On a wheeled therapy machine, a touch screen on a jointed arm needs a fixed upright that rises from a 40 mm square steel frame tube through a 32 mm hole in a sloping roof sheet. The screen arm ends in a socket with a 20 mm bore, 27 mm deep, whose lower face must rest 93 mm above the tube, and it has an M5 set screw 12 mm above that face, on the side away from the cabinet's middle. Screen and arm weigh about 4.3 kg, and someone leaning on the screen's far edge with 100 N brings the moment to 40 N m; 200 a year.

I take 25 mm bright bar in S235, which welds to the frame tube and needs no turning on its long part. The top is turned down to a pin of 19.9 mm, 26 mm long, which leaves 0.1 mm of play in the socket and 1 mm above its end. The shoulder below the pin carries the weight.

At 40 N m the pin bends with 40,000/774 = 52 MPa at its root, and the full bar with 26 MPa at the weld, both far below the steel's 235 MPa. The bar also passes the sloping roof hole without touching.

A set screw on a plain pin would let the screen creep round, so I drill a dimple 5.1 mm wide and 2 mm deep at 12 mm above the shoulder. The screw's tip drops into it and fixes both angle and height. A 1 mm chamfer leads the socket on.

The model, in CadQuery:

```python
"""Mast."""

import cadquery as cq

BREAK = 0.5
TUBE = 40
RAIL_Z = 1020
MAST_D = 25
MAST_TOP = 1133
MAST_PIN = (19.9, 26)
DIMPLE = (5.1, 2, 12)

MAST_L = MAST_TOP - RAIL_Z - TUBE / 2

pin = MAST_PIN[0]
part = (
    cq.Workplane("XY")
    .circle(MAST_D / 2)
    .extrude(MAST_L)
    .faces(">Z")
    .edges()
    .chamfer(BREAK)
    .faces(">Z")
    .workplane()
    .circle(pin / 2)
    .extrude(MAST_PIN[1])
    .faces(">Z")
    .edges()
    .chamfer(1)
)
dimple = (
    cq.Workplane("YZ", origin=(-pin / 2, 0, MAST_L + DIMPLE[2]))
    .circle(DIMPLE[0] / 2)
    .extrude(DIMPLE[1])
)

result = part.cut(dimple)
```
